The round saddle of a floor jack turns on a spigot and must not fall off when the jack is carried or tipped. Design the piece that keeps it on.

Take the top of the spigot as datum. The spigot is 19.8 mm in diameter, cast aluminium, with an M8 thread down its centre that opens, 11.5 mm down, into the bore of a cross pin. The saddle has a 20 mm hole round it and, above that, a 40 mm pocket whose floor lies 0.3 mm below the datum. A rubber pad covers the pocket 3.5 mm above the datum.

The saddle must stay free to turn by hand. The car's weight goes through saddle and seat, but the rubber sags into the pocket and may press on your piece with some 7 MPa. It has to come off with a normal spanner or socket. 3,000 a year, wet use.

There are only 3.5 mm under the pad, so this is a bolt with a wide, thin head: 27 mm across flats and 3 mm high. It reaches 3.5 mm past the saddle's hole all round and stays 0.5 mm below the unloaded pad. The corners measure 31 mm, which leaves room for a socket in the 40 mm pocket.

The head tightens on the spigot and not on the saddle. The saddle keeps its 0.3 mm of play and turns, and the rubber's push on the head goes into the spigot.

I turn it from hexagon bar in 42CrMo4 and zinc plate it. The shank is M8, 10.5 mm long, and ends 1 mm short of the cross pin. A 2 mm relief under the head lets the head seat flat without the thread's run-out fouling the hole's mouth.

The model, in OpenSCAD:

```openscad
// Saddle bolt.

$fn = 96;
eps = 0.01;

BOLT_HEAD = [27, 3];  // across flats, height

SADDLE_BOLT = [[6.5, -10.5], [8, -9.75], [8, 0]];  // diameter, z
BOLT_RELIEF = [6.2, 9, -2, 2];  // inner diameter, outer diameter, z, width

module shank() {
    rotate_extrude()
        polygon(concat(
            [[0, SADDLE_BOLT[0][1]]],
            [for (p = SADDLE_BOLT) [p[0] / 2, p[1]]],
            // runs slightly into the head
            [[SADDLE_BOLT[2][0] / 2, eps], [0, eps]]
        ));
}

module groove() {
    d0 = BOLT_RELIEF[0];
    d1 = BOLT_RELIEF[1];
    z = BOLT_RELIEF[2];
    width = BOLT_RELIEF[3];

    translate([0, 0, z])
        linear_extrude(width + 2 * eps)
            difference() {
                circle(d = d1);
                circle(d = d0);
            }
}

module head() {
    cylinder(d = BOLT_HEAD[0] / cos(30), h = BOLT_HEAD[1], $fn = 6);
}

union() {
    difference() {
        shank();
        groove();
    }
    head();
}
```
